- In a slide driven through the wall of a closed tube, this part holds the outer magnet stack and passes its pull to the carriage.
- Datum: z = 0 at mid-length, on the tube's axis.
- Tube: 17.9 mm outside, passing right through.
- Contents: magnets, steel yokes and a plastic bush at each end, 23.9 to 23.96 mm across and 51 mm long in all. They must be clamped solid whatever their tolerances add up to.
- Clamping: a ring nut M25 × 1, 5 mm thick, at the +z end, tightened to 3 N·m.
- Carriage: two forks, 62.4 mm apart, push on the end faces outside a 20 mm circle. The space between them is 29 mm wide, and the part must be able to float in it.
- Force: 141 N either way along the axis, at up to 0.5 m/s.
- It must not weaken the magnets' field.
- 500 a year.

A steel shell would shunt the magnets' field, so the housing is 6061-T6. It is a cup turned from bar, with outside, bore, shoulder and thread cut in one chucking so that they run true.

It is 62 mm long and 28 mm across. That leaves 0.4 mm between the forks and 0.5 mm on each side, so the carriage pushes it without bending the tube.

The bore is 24 mm, with a closed end 5.5 mm thick. The ring nut draws the stack against that end, so length errors only change how far the nut goes in. At 3 N·m it clamps with about 3/(0.2 × 0.025) = 600 N, over four times the 141 N drive force. The nominal stack leaves the nut 0.5 mm below the rim, so the fork pushes on the housing and not on the nut.

The thread is 6.5 mm long, with a 2 mm relief behind it where the wall is 1.4 mm. The hole in the closed end is 19.4 mm and clears the tube by 0.75 mm all round.

The model, in build123d:

```python
"""Magnet housing. Its thread toward +z."""

from build123d import *

BREAK = 0.3  # broken edges and lead-ins
TAP_LEAD = 0.2  # chamfer at a thread's mouth
MAGNETS = 3
MAGNET_T = 7
YOKE_T = 2.5
STACK_L = MAGNETS * MAGNET_T + (MAGNETS + 1) * YOKE_T
HOUSING_D, HOUSING_BORE, HOUSING_END, HOUSING_HOLE = 28, 24, 5.5, 19.4
HOUSING_THREAD, HOUSING_THREAD_L, HOUSING_RELIEF_D, HOUSING_RELIEF_L = 25, 6.5, 25.2, 2  # M25 x 1, whose core is the bore
BUSH_L = 10
CLAMPED_L = STACK_L + 2 * BUSH_L
HOUSING_L = CLAMPED_L + 2 * HOUSING_END
MAX = (Align.CENTER, Align.CENTER, Align.MAX)

end = HOUSING_L / 2
with BuildPart() as housing:
    Cylinder(HOUSING_D / 2, HOUSING_L)
    Hole(HOUSING_HOLE / 2)
    chamfer(housing.edges().filter_by(GeomType.CIRCLE), BREAK)
    with Locations((0, 0, end)):
        Hole(HOUSING_BORE / 2, HOUSING_L - HOUSING_END)
        CounterSinkHole(HOUSING_THREAD / 2, HOUSING_THREAD / 2 + TAP_LEAD, HOUSING_THREAD_L, 90)
    with Locations((0, 0, end - HOUSING_THREAD_L)):
        Cylinder(HOUSING_RELIEF_D / 2, HOUSING_RELIEF_L, align=MAX, mode=Mode.SUBTRACT)

result = housing.part
```
